This is the base of a slim signal tower. It joins the column to a machine panel and lets the supply cable in. Heights are from the panel's face.

- Panel: flat, four M5 screws on a 46 mm circle, central cable hole 12 mm. Screw heads with their nylon sealing washers are up to 11 mm across.
- Seal to the panel: a 2 mm rubber sheet that wants a squeeze of about 20%.
- Column: ends in a spigot 25 mm across and 13 mm long, tapering by 0.5° per side. Its shoulder sits at 24 mm.
- Cable gland: M12 × 1.5 with 8 mm of thread, screwed in from above on the axis. Its 15 mm hexagon needs room for a box spanner.
- Load: 50 N sideways, 310 mm above the panel.
- Room: 70 mm across.
- Sealed to IP65, -20 to +45 °C.
- 20,000 a year.

The push makes 15.5 N·m at the panel, so I spread the foot to 62 mm, well outside the screws. It is injection moulded in black polycarbonate. A solid disc would sink and cool slowly, so the underside is cored to 7 mm, with eight 2 mm ribs from the gland's boss to the rim.

The recess for the rubber is 1.6 mm deep, which squeezes a 2 mm sheet by 0.4 mm. Round each screw a 7.2 mm sleeve reaches down to the panel, so the screw clamps plastic on metal and can't crush the seal. Shallow 12 mm counterbores give the heads a flat seat.

The socket follows the spigot's taper with 0.1 mm all round for epoxy, and is 14 mm deep, so the shoulder seats before the tip does. Its 25 mm width also admits the spanner. The gland's thread runs through 8.4 mm and comes off an unscrewing core.

CAD program (CadQuery, mm):

```python
"""Foot."""

import cadquery as cq
import math

DRAFT, DEEP_DRAFT = 1, 0.5  # degrees, on short and on long walls
PLAY = 0.1
FOOT_R, FOOT_EDGE_H, FOOT_ROOT_H, FOOT_EDGE_FILLET = 31, 9.5, 11, 2
BOSS_R, BOSS_H, BOSS_ROOT_FILLET, BOSS_TOP_FILLET = 15, 24, 3, 1.5
HOLES, HOLE_START, HOLE_CIRCLE, HOLE_D = 4, 45, 46, 5.3  # for M5 screws, ISO 273 fine
COUNTERBORE_D, COUNTERBORE_Z = 12, 9
POCKET_R, POCKET_Z, FLOOR_Z = 27.5, 7, 10
RIBS, RIB_T, RIB_Z, GLAND_BOSS_R = 8, 2, 2.5, 8.8
SCREW_BOSS_D, SLEEVE_D = 11, 7.2
RECESS_R, RECESS_H = 30, 1.6
GLAND_D = 12
SPIGOT_D = 25
SPIGOT_FILLET = 0.6


def lean(height, angle=DRAFT):
    return height * math.tan(math.radians(angle))


def section(*corners):
    """Half section of a round piece through corners (r, z), or (r, z, radius) where they are rounded."""
    points = [corner[:2] for corner in corners]
    half = cq.Sketch().polygon(points + points[:1])
    for r, z, radius in (corner for corner in corners if len(corner) == 3):
        half = half.vertices(cq.selectors.NearestToPointSelector((r, z, 0))).fillet(radius).reset()
    return half


def at_holes(z):
    """Workplane at height z with the screw positions selected."""
    return cq.Workplane("XY", origin=(0, 0, z)).polarArray(HOLE_CIRCLE / 2, HOLE_START, 360, HOLES)


socket_r, slope = SPIGOT_D / 2 + PLAY, lean(POCKET_Z)
profile = section(
    (RECESS_R, 0), (FOOT_R, 0), (FOOT_R - lean(FOOT_EDGE_H), FOOT_EDGE_H, FOOT_EDGE_FILLET),
    (BOSS_R + lean(BOSS_H - FOOT_ROOT_H), FOOT_ROOT_H, BOSS_ROOT_FILLET), (BOSS_R, BOSS_H, BOSS_TOP_FILLET),
    (SPIGOT_D / 2 + SPIGOT_FILLET, BOSS_H), (socket_r, BOSS_H - SPIGOT_FILLET),
    (socket_r - lean(BOSS_H - FLOOR_Z, DEEP_DRAFT), FLOOR_Z, 0.8), (GLAND_D / 2, FLOOR_Z), (GLAND_D / 2, RECESS_H),
    (GLAND_BOSS_R, RECESS_H), (GLAND_BOSS_R + slope, POCKET_Z, 1),
    (BOSS_R - 2, POCKET_Z), (BOSS_R - 0.5, POCKET_Z + 1.5, 1), (BOSS_R + 1, POCKET_Z),  # cored under the boss
    (POCKET_R - slope, POCKET_Z, 1), (POCKET_R, RECESS_H), (RECESS_R, RECESS_H))
foot = cq.Workplane("XZ").placeSketch(profile).revolve(360, (0, 0, 0), (0, 1, 0))

ribs = (
    cq.Workplane("XY", origin=(0, 0, RIB_Z))
    .polarArray((GLAND_BOSS_R + POCKET_R) / 2, 0, 360, RIBS)
    .rect(POCKET_R - GLAND_BOSS_R + 1, RIB_T)
    .extrude(COUNTERBORE_Z - RIB_Z, taper=-DEEP_DRAFT)
)
screw_bosses = at_holes(RECESS_H).circle(SCREW_BOSS_D / 2).extrude(POCKET_Z, taper=-DRAFT)
# sleeves carry the screws' load past the gasket to the panel
sleeves = at_holes(0).circle(SLEEVE_D / 2).extrude(RECESS_H, taper=-DRAFT)
holes = (
    at_holes(0)
    .circle(HOLE_D / 2 + lean(COUNTERBORE_Z, DEEP_DRAFT))
    .extrude(COUNTERBORE_Z, taper=DEEP_DRAFT)
)
counterbores = at_holes(COUNTERBORE_Z).circle(COUNTERBORE_D / 2).extrude(POCKET_Z, taper=-DRAFT)

result = foot.union(ribs).union(screw_bosses).union(sleeves).cut(holes).cut(counterbores)
```
